- Carries one end of the rod that keeps a robot's wrist level. It stands out from one side of an ear, since the robot's forearm swings past the rod's other side.
- Datum: the ear's outer face, a machined spot 100 mm across. The ear is 31 mm thick with a 50 mm bore, and may be tapped round it.
- The rod's spherical roller bearing, bore 40 and 28 mm wide, sits from 39 to 67 mm behind that face. An end washer of 52 mm must clamp its inner ring.
- Load: up to 44 kN across the pin, reversing.
- Two per robot, 600 a year.
- Fitted and removed from the outer face.

A cantilevered pin lives by its bending. The bearing's middle is 14 mm from the step where the journal ends, so the moment there is 44,000 × 14 = 616 N m, and a 40 mm section carries it with 98 MPa. At the ear's inner face the lever is 22 mm, but there the pin is 50 mm thick and sees 79 MPa. 42CrMo4, turned from bar, bears both in reverse loading.

The 50 mm body fills the ear's bore and takes the side load directly. Its end is the shoulder for the inner ring. The journal is slightly over 40 mm for a tight fit and ends 0.2 mm short of the ring, so that the washer presses on the ring and not on the pin. Two M6 threads hold the washer, and unlike a single screw they can't turn loose with it.

A flange 96 mm across and 12 thick closes the outer side. Six M8 on a 74 mm circle hold it. With these clearance holes alone, nothing could draw the tight journal out of its bearing from that side. So the flange also has two M8 jacking threads right through it, opposite each other on the same circle and midway between screws, where jacking screws push on the ear's solid face.

The model, in CadQuery:

```python
"""Rod pin."""

import cadquery as cq

LEAD_IN = 1
PILOT_PLAY = 0.06
BEARING_GRIP = 0.03  # an m6 journal is so much over its ring's bore
PITCH = {6: 1}
TAP_DRILL = {6: 5}
CLEARANCE = {8: 9}
EYE_BEARING = (40, 80, 28)  # sealed spherical roller bearing
CARRIER_OUT = 147
ROD_IN = 80

ROD_PIN_D, ROD_PIN_PILOT_D, ROD_PIN_BOLT_CIRCLE = 96, 50, 74
END_BOLT_CIRCLE, END_BOLT, END_BOLT_DEPTH = 20, 6, 14
EYE_R, EYE_W = (EYE_BEARING[0] + BEARING_GRIP) / 2, EYE_BEARING[2]
PILOT_R = (ROD_PIN_PILOT_D - PILOT_PLAY) / 2
ROD_PIN_T, ROD_PIN_TIP, ROD_PIN_NECK = 12, CARRIER_OUT - ROD_IN - 0.2, CARRIER_OUT - ROD_IN - EYE_W

# Flange, pilot and bearing journal, with a lead-in on each outer corner
flange = cq.Workplane("XY").circle(ROD_PIN_D / 2).extrude(ROD_PIN_T).edges("%CIRCLE").chamfer(LEAD_IN)
pilot = cq.Workplane("XY").circle(PILOT_R).extrude(-ROD_PIN_NECK).faces("<Z").edges().chamfer(LEAD_IN)
journal = (
    cq.Workplane("XY")
    .workplane(offset=-ROD_PIN_NECK)
    .circle(EYE_R)
    .extrude(ROD_PIN_NECK - ROD_PIN_TIP)
    .faces("<Z")
    .edges()
    .chamfer(LEAD_IN)
)
piece = flange.union(pilot).union(journal)

# Screw holes, and M8 jacking threads
piece = (
    piece.copyWorkplane(cq.Workplane("XY", origin=(0, 0, ROD_PIN_T)))
    .polarArray(ROD_PIN_BOLT_CIRCLE / 2, 0, 360, 6)
    .hole(CLEARANCE[8])
    .copyWorkplane(cq.Workplane("XY", origin=(0, 0, ROD_PIN_T)))
    .polarArray(ROD_PIN_BOLT_CIRCLE / 2, 90, 360, 2)  # midway between screws, where the ear's face is solid
    .hole(8)
)

# Tapped holes in the journal's end
drill_d = TAP_DRILL[END_BOLT]
thread_end = -ROD_PIN_TIP + END_BOLT_DEPTH
drill_end = thread_end + 3 * PITCH[END_BOLT]
end_hole = (
    cq.Workplane("XZ")
    .polyline([
        (0, -ROD_PIN_TIP),
        (END_BOLT / 2, -ROD_PIN_TIP),
        (END_BOLT / 2, thread_end),
        (drill_d / 2, thread_end),
        (drill_d / 2, drill_end),
        (0, drill_end + 0.3 * drill_d),
    ])
    .close()
    .revolve(360, (0, 0, 0), (0, 1, 0))
)
for x in (END_BOLT_CIRCLE / 2, -END_BOLT_CIRCLE / 2):
    piece = piece.cut(end_hole.translate((x, 0, 0)))

result = piece
```
